The control box of a track trolley hangs from two beams, by two posts on each. Design the post. Measure from the beam's axis and from the inner face of the box's side wall, which stands square to the beam.

- Beam: aluminium tube, 40 mm. A socket is glued into each end. A 3.1 mm hole through the top of tube and socket, 7.25 mm inside the wall, is there for a pin.
- Chassis plate: 75 mm below the axis. M5 screws come up from below at 24 mm to each side; a 5 mm dowel between them stands 6 mm high. All are 7.25 mm inside the wall.
- Shelf: 30 mm above the axis, on M5 screws in the same two lines.
- The wall is 1.5 mm thick and is lowered over the beam. Its slot is 51 mm wide, open below, with a round top about the axis. M4 screws hold it 31.5 mm to each side, 50 mm below the axis.
- Foam 1.5 mm thick on the wall must end up squeezed to 1 mm.
- The slot should not stay open to dirt.
- Load: 60 N a post, plus knocks.
- 240 a year.

One milled block joins tube, chassis, shelf and wall, so their places depend on one set-up and a drilling jig. 6061 takes the threads and bonds well to the tube.

The plate is 12.5 mm thick, which centres the M5 holes and leaves 1 mm to the wall for the foam. It is 76 mm wide to reach the M4 screws. Its outer edges, except the lowest, are chamfered 1.5 mm, so that the foam slides over them as the wall comes down.

A tongue 50 mm wide and 5 mm thick fills the slot, with 0.5 mm to spare on each side. The tube's bore runs through plate and tongue, 17.5 mm long and 40.3 mm wide, for glue. A 3 mm pin hole from the top holds the tube's angle while it cures.

The load is small, so a 36 x 42 mm pocket is cut from the inside. The tongue closes it outward.

The model, in FreeCAD:

```python
"""Beam post. Hangs the chassis from a beam, and a dowel in its foot sets the beam's place. Its tongue fills the slot in the box's side wall; a pin sets tube and socket to it while the glue cures.

The origin is on the beam's axis at the plate's inner face, 13.5 mm inside the wall; y runs up, and z outward to the wall.
BEAM_Z, FLOOR_Z, HOOD_SCREW_Z and POST_TOP are heights over the rail top."""

import FreeCAD as App
import Part
from FreeCAD import Vector

PITCH = {3: 0.5, 4: 0.7, 5: 0.8, 6: 1.0}
LEAD_IN = 0.5
GLUE_GAP = 0.3  # on the diameter
PRESS = 0.02
SLIP = 0.03
BEAM_Z = 185
TUBE_D = 40
FLOOR_Z = 110
POST_W = 76
POST_T = 12.5
POST_TOP = 215
TONGUE_W = 50
TONGUE_T = 5
POST_SCREW_Y, HOOD_SCREW_Y, HOOD_SCREW_Z = 24, 31.5, 135
POST_POCKET = (36, 42)
POST_DOWEL = (5, 12)
POST_LEAD = 1.5


def spots(points, z, normal=1):
    return [(Vector(x, y, z), Vector(0, 0, normal)) for x, y in points]


def bore(shape, places, d, depth, lead=0):
    """Bores into the shape at each place, a point on a face and the face's outward normal."""
    for point, normal in places:
        shape = shape.cut(Part.makeCylinder(d / 2, depth, point, -normal))
        if lead:
            shape = shape.cut(Part.makeCone(d / 2 + lead, d / 2, lead, point, -normal))
    return shape


def tapped(shape, places, d, depth):
    """A blind metric thread, drilled three pitches deeper."""
    shape = bore(shape, places, d, depth)
    return bore(shape, places, d - PITCH[d], depth + 3 * PITCH[d])


POST_END_HOLES = [(Vector(s * POST_SCREW_Y, z - BEAM_Z, POST_T / 2), Vector(0, way, 0)) for z, way in ((FLOOR_Z, -1), (POST_TOP, 1)) for s in (-1, 1)]
POST_HOOD_HOLES = [(s * HOOD_SCREW_Y, HOOD_SCREW_Z - BEAM_Z) for s in (-1, 1)]
POST_PIN = (Vector(0, POST_TOP - BEAM_Z, POST_T / 2), Vector(0, 1, 0))
POST_DOWEL_HOLE = (Vector(0, FLOOR_Z - BEAM_Z, POST_T / 2), Vector(0, -1, 0))

top = POST_TOP - BEAM_Z
foot = FLOOR_Z - BEAM_Z

# Plate, with its upper corners rounded and its outer edges chamfered except at the foot
post = Part.makeBox(POST_W, top - foot, POST_T, Vector(-POST_W / 2, foot, 0))
corners = [e for e in post.Edges if e.CenterOfMass.y > top - 0.01 and abs(e.CenterOfMass.x) > POST_W / 2 - 0.01]
post = post.makeFillet(6, corners)
rim = [e for e in post.Edges if e.CenterOfMass.z > POST_T - 0.01 and e.CenterOfMass.y > foot + 0.01]
post = post.makeChamfer(POST_LEAD, rim)

# Tongue
r = TONGUE_W / 2
left, right = Vector(-r, 0, POST_T), Vector(r, 0, POST_T)
outline = Part.Wire([
    Part.Arc(right, Vector(0, r, POST_T), left).toShape(),
    Part.LineSegment(left, Vector(-r, foot, POST_T)).toShape(),
    Part.LineSegment(Vector(-r, foot, POST_T), Vector(r, foot, POST_T)).toShape(),
    Part.LineSegment(Vector(r, foot, POST_T), right).toShape(),
])
tongue = Part.Face(outline).extrude(Vector(0, 0, TONGUE_T))
post = post.fuse(tongue).removeSplitter()

# Pocket, closed by the tongue
width, height = POST_POCKET
pocket_y = (foot - TUBE_D / 2) / 2
pocket = Part.makeBox(width, height, POST_T, Vector(-width / 2, pocket_y - height / 2, 0))
pocket = pocket.makeFillet(7, [e for e in pocket.Edges if abs(e.CenterOfMass.z - POST_T / 2) < 0.01])
post = post.cut(pocket)

post = bore(post, spots([(0, 0)], POST_T + TONGUE_T), TUBE_D + GLUE_GAP, POST_T + TONGUE_T, LEAD_IN)
post = bore(post, spots(POST_HOOD_HOLES, POST_T), 4, POST_T)
post = tapped(post, POST_END_HOLES, 5, 12)
post = bore(post, [POST_PIN], 3 - PRESS, POST_TOP - BEAM_Z)
post = bore(post, [POST_DOWEL_HOLE], POST_DOWEL[0] + SLIP, POST_DOWEL[1], 0.3)

result = post
Part.show(result)
```
